Design the 1 L evaporating flask for a benchtop rotary evaporator. It turns at up to 210 rpm, tilted 4 to 28 degrees below the level and partly under water, and spreads its contents into a film.

It sits on a ground NS 24/29 cone: 24 mm at the flask's rim, 1:10, 29 mm long. To free a stuck joint, a nut 34 mm across pushes squarely on the rim. A clip of 1.5 mm wire has to catch behind the rim, about 15 mm off the axis and 6 mm from the rim face. A feed tube ends 70 mm inside.

Inside is full vacuum and at most half a litre of ethanol, hexane or toluene; the loaded flask weighs about 10 N. The bath reaches 95 °C, and the flask also goes through the autoclave at 121 °C. To clear the bath, keep within 130 mm diameter and 205 mm length. Yearly quantity 300.

Hot water outside, vacuum inside and the autoclave all point to borosilicate 3.3, which expands little and stands the solvents. The flask is worked in the flame, annealed, and ground in its socket.

The belly is a 125 mm sphere, the shape that bears outside pressure with the least stress: 0.1 x 62.5 / (2 x 2) = 1.6 MPa in its 2 mm wall. A cone of 28 degrees to the axis runs smoothly from it into the neck, with no corner to bend. The cone is loaded most at its wide end, 0.1 x 55 / (2 x cos 28°) = 3.1 MPa, still low for this glass. The whole is 200 mm long and holds about 1.07 L to the rim.

The neck carries the NS 24/29 socket in a wall of about 2.7 mm. Its rim is thickened to a round bead, 34 mm across and 5 mm long, which gives the clip an edge to catch and the ejecting nut a stout end to push on.

The model, in CadQuery:

```python
"""Flask."""

from math import cos, radians, sin, tan
import cadquery as cq


def on(radius, angle, z=0):
    """The point of a circle about (0, z), so many degrees above its equator."""
    return radius * cos(radians(angle)), z + radius * sin(radians(angle))


FLASK_R = 62.5
FLASK_MID = 137.5


def rounded(before, point, after, radius):
    """The start, middle and end of the arc that rounds a corner of a profile."""
    corner = cq.Vector(*point)
    a, b = [(cq.Vector(*q) - corner).normalized() for q in (before, after)]
    half = a.getAngle(b) / 2
    start, end = corner + a * (radius / tan(half)), corner + b * (radius / tan(half))
    mid = corner + (a + b).normalized() * (radius * (1 / sin(half) - 1))
    return [(p.x, p.y) for p in (start, mid, end)]


# outside, with the rolled lip at the mouth
shoulder = on(FLASK_R, -28, FLASK_MID)
start, mid, end = rounded((14.5, 5), (13.2, 30), shoulder, 6)
outer = (
    cq.Workplane("XZ")
    .moveTo(0, 0)
    .lineTo(14.5, 0)
    .threePointArc((17, 2.5), (14.5, 5))
    .lineTo(*start)
    .threePointArc(mid, end)
    .lineTo(*shoulder)
    .threePointArc((FLASK_R, FLASK_MID), (0, FLASK_MID + FLASK_R))
    .close()
    .revolve(360, (0, 0), (0, 1))
)

# inside, open through the mouth
shoulder = on(FLASK_R - 2, -28, FLASK_MID)
start, mid, end = rounded((12.05, -1), (10.45, 31), shoulder, 4)
inner = (
    cq.Workplane("XZ")
    .moveTo(0, -1)
    .lineTo(12.05, -1)
    .lineTo(*start)
    .threePointArc(mid, end)
    .lineTo(*shoulder)
    .threePointArc((FLASK_R - 2, FLASK_MID), (0, FLASK_MID + FLASK_R - 2))
    .close()
    .revolve(360, (0, 0), (0, 1))
)

result = outer.cut(inner)
```
